One finger of a soft gripper has a moulded silicone body, 22 mm wide, whose air chambers are open on the side toward the fruit; this part closes them and must bend with the body. Seen from the socket's mouth, the gripping face runs 17 mm straight, then curves inward on an 85 mm radius through 20° and a 45 mm radius through 32°, and ends in 18 mm straight; the body stands 6 mm behind that face and its tip ends 2 mm short, with an 11 mm radius. A 1.5 mm skin forms the face itself. The chambers are 16.4 mm wide and see −60 to 55 kPa, and a fabric strip 18 mm wide, 78.8 mm long and 0.5 mm thick, starting 2 mm from the mouth, must be held next to the skin. Ten a year.

The sole fills the space between skin and body, so it is 4.5 mm thick. I mould it from silicone, which bonds to the silicone body with a coat of fresh rubber. It is moulded in the finger's resting curve, so the bond carries no stress until air is applied.

The fabric is laid in the mould and the rubber cast over it. It ends flush with the face toward the skin. That leaves 4 mm of rubber between fabric and chambers, and it puts the layer that cannot stretch far from the air's push, which gives the push more leverage.

The width is 26 mm, 2 mm more than the body on each side. The end is a 13 mm radius, which keeps the same 2 mm margin round the tip. The margin leaves room for a small error when the two are joined. The upper face is plain, so the full 2.8 mm land beside the chambers is bonded.

The model, in CadQuery:

```python
"""Sole. The flat wall of the chambers, cast over the strain limiter, which is the fabric strip.

The origin lies on the gripper's middle axis, z up. The gripping face starts at the socket's mouth, at MOUTH (x, z),
and runs down from there, at first 20 degrees outward (+x). s is measured along that face from the mouth, t from the
face toward the body. The ribs are the body's back, the root is its end in the socket.
"""

import math
import cadquery as cq

SPLAY, CURL = 20, 32
MOUTH = (30.5, -31)
STRAIGHT, R_UPPER, R_LOWER, TIP_RUN = 17, 85, 45, 18
KNEE_1 = STRAIGHT + R_UPPER * math.radians(SPLAY)
KNEE_2 = KNEE_1 + R_LOWER * math.radians(CURL)
FINGER_END = KNEE_2 + TIP_RUN
SOLE_W = 26
SKIN_T = 1.5
SOLE_T = 6
DEPTH = 22
LIMITER_W, LIMITER_T, LIMITER_FROM, LIMITER_TO = 18, 0.5, 2, FINGER_END - 9


def lean(s):
    """Degrees by which the finger points outward at s."""
    return SPLAY - math.degrees(min(max(s - STRAIGHT, 0), KNEE_1 - STRAIGHT) / R_UPPER + min(max(s - KNEE_1, 0), KNEE_2 - KNEE_1) / R_LOWER)


def spine(s, t=0):
    """x and z of a point of the finger: a straight, two arcs and a straight."""
    root, knee, here = (math.radians(a) for a in (SPLAY, lean(min(s, KNEE_1)), lean(s)))
    first, last = min(s, STRAIGHT), max(s - KNEE_2, 0)
    x = MOUTH[0] + first * math.sin(root) + R_UPPER * (math.cos(knee) - math.cos(root)) + R_LOWER * (math.cos(here) - math.cos(knee))
    z = MOUTH[1] - first * math.cos(root) + R_UPPER * (math.sin(knee) - math.sin(root)) + R_LOWER * (math.sin(here) - math.sin(knee))
    return x + last * math.sin(here) + t * math.cos(here), z - last * math.cos(here) + t * math.sin(here)


def across(s):
    """The finger's frame at s, with z toward the ribs and y toward the root."""
    x, z = spine(s)
    angle = math.radians(lean(s))
    return cq.Plane(origin=(x, 0, z), xDir=(0, 1, 0), normal=(math.cos(angle), 0, math.sin(angle)))


def band(s0, s1, t0, t1):
    """Side view of a layer of the finger."""
    cuts = [s0, *(s for s in (STRAIGHT, KNEE_1, KNEE_2) if s0 < s < s1), s1]
    path = [(s, t0) for s in cuts] + [(s, t1) for s in reversed(cuts)]
    side = cq.Workplane("XZ").moveTo(*spine(s0, t0))
    for (a, _), (b, t) in zip(path, path[1:]):
        if abs(lean(a) - lean(b)) < 1e-6:
            side = side.lineTo(*spine(b, t))
        else:
            side = side.threePointArc(spine((a + b) / 2, t), spine(b, t))
    return side.close()


def end_corners(s, radius):
    """What rounding takes off a layer that ends at s in a half circle."""
    return (
        cq.Workplane(across(s))
        .moveTo(-radius - 1, radius)
        .lineTo(-radius, radius)
        .threePointArc((0, 0), (radius, radius))
        .lineTo(radius + 1, radius)
        .lineTo(radius + 1, -1)
        .lineTo(-radius - 1, -1)
        .close()
    )


def make_strain_limiter():
    return (
        band(LIMITER_FROM, LIMITER_TO, SKIN_T, SKIN_T + LIMITER_T)
        .extrude(LIMITER_W / 2, both=True)
        .faces("<Z")
        .edges("not |Y")
        .fillet(3)  # end radius
    )


sole = (
    band(0, FINGER_END, SKIN_T, SOLE_T)
    .extrude(SOLE_W / 2, both=True)
    .cut(end_corners(FINGER_END, SOLE_W / 2).extrude(DEPTH))
    .cut(make_strain_limiter())
)

result = sole
```
